- One of four legs between a spraying drone's body and its skids. It leans outward by 19° and also holds the liquid tank.
- Datum: distances run down the leg's axis from the body plate.
- Socket at the top: a 20.2 mm bore with a shoulder at 6 mm and its mouth at 38. An M4 bolt crosses it at 28, in the plane of the lean.
- Tank bracket: a 20 mm ring centred at 125. An M3 screw from the outer side locates its height and angle in the leg.
- Bottom: a clamp with a 20 mm bore and an M3 bolt at 432, in the plane of the lean. The skid, 20 mm in diameter, crosses at 466. On two of the legs a brace's 20 mm clamp also grips at 379.
- Worst landing: 260 N upward at the skid, which may slide outward.
- Mud and farm chemicals.
- 2,000 a year.

The bores call for a round member of 20 mm, and the landing decides its wall. Of the 260 N, 260 x sin 19° = 85 N acts across the leg, 428 mm below the socket's mouth. That is 36 N m, with no help counted from the tank. A tube with a 1 mm wall has 270 mm³, so it sees 134 MPa, about half the yield of 6061-T6. Half the wall would bring it to about 250 MPa, close to yield.

I saw stock tube to 449 mm. It stands on the socket's shoulder, so the bolt doesn't carry the landing, and its lower end stops about 1 mm short of the skid.

The bolts get 4.5 and 3.4 mm holes through both walls. The bracket's screw gets one 3.1 mm hole in the outer wall, which is pressed, not stretched, when the leg splays. Its close fit sets the tank's height. Anodising protects against mud and spray.

The model, in FreeCAD:

```python
"""Leg. x runs down its axis from its top end, 6 mm below the body plate; +z is its outer side."""

import math
import FreeCAD as App
import Part
from FreeCAD import Vector

CLEAR = {3: 3.4, 4: 4.5, 5: 5.5}
BOND = 0.1
AXIS_Z = 480  # the arms' centre lines
PLATE_T = 2
ROOT_H = 48
FLOOR_Z = AXIS_Z - ROOT_H / 2
BELLY_Z = FLOOR_Z - PLATE_T
LEG_D = 20
LEG_WALL = 1
LEG_LEAN = 19
SKID_SLEEVE_D = 27
LEG_RUN = (BELLY_Z - SKID_SLEEVE_D / 2) / math.cos(math.radians(LEG_LEAN))  # plate to skid, along the leg
LEG_FROM, LEG_L, LEG_BOLT = 6, 449, 28  # it stands on a shoulder in its socket
TEE_BOLT = 34
BRACKET_AT = 125
BRACKET_PIN = 3 + BOND


def rod(d, start, end):
    return Part.makeCylinder(d / 2, (end - start).Length, start, end - start)


LEG_HOLES = [
    (CLEAR[4], LEG_BOLT - LEG_FROM, Vector(0, 0, 1), True),
    (CLEAR[3], LEG_RUN - TEE_BOLT - LEG_FROM, Vector(0, 0, 1), True),
    (BRACKET_PIN, BRACKET_AT - LEG_FROM, Vector(0, 0, -1), False),
]
d = LEG_D
wall = LEG_WALL
length = LEG_L
holes = LEG_HOLES

start, end = Vector(0, 0, 0), Vector(length, 0, 0)
tube = rod(d, start, end).cut(rod(d - 2 * wall, start, end))
tube.rotate(Vector(0, 0, 0), Vector(1, 0, 0), 90)  # turns the seams away from the holes
for size, x, way, through in holes:
    at = Vector(x, 0, 0)
    tube = tube.cut(rod(size, at - way * d, at + way * d if through else at))

result = tube
Part.show(result)
```
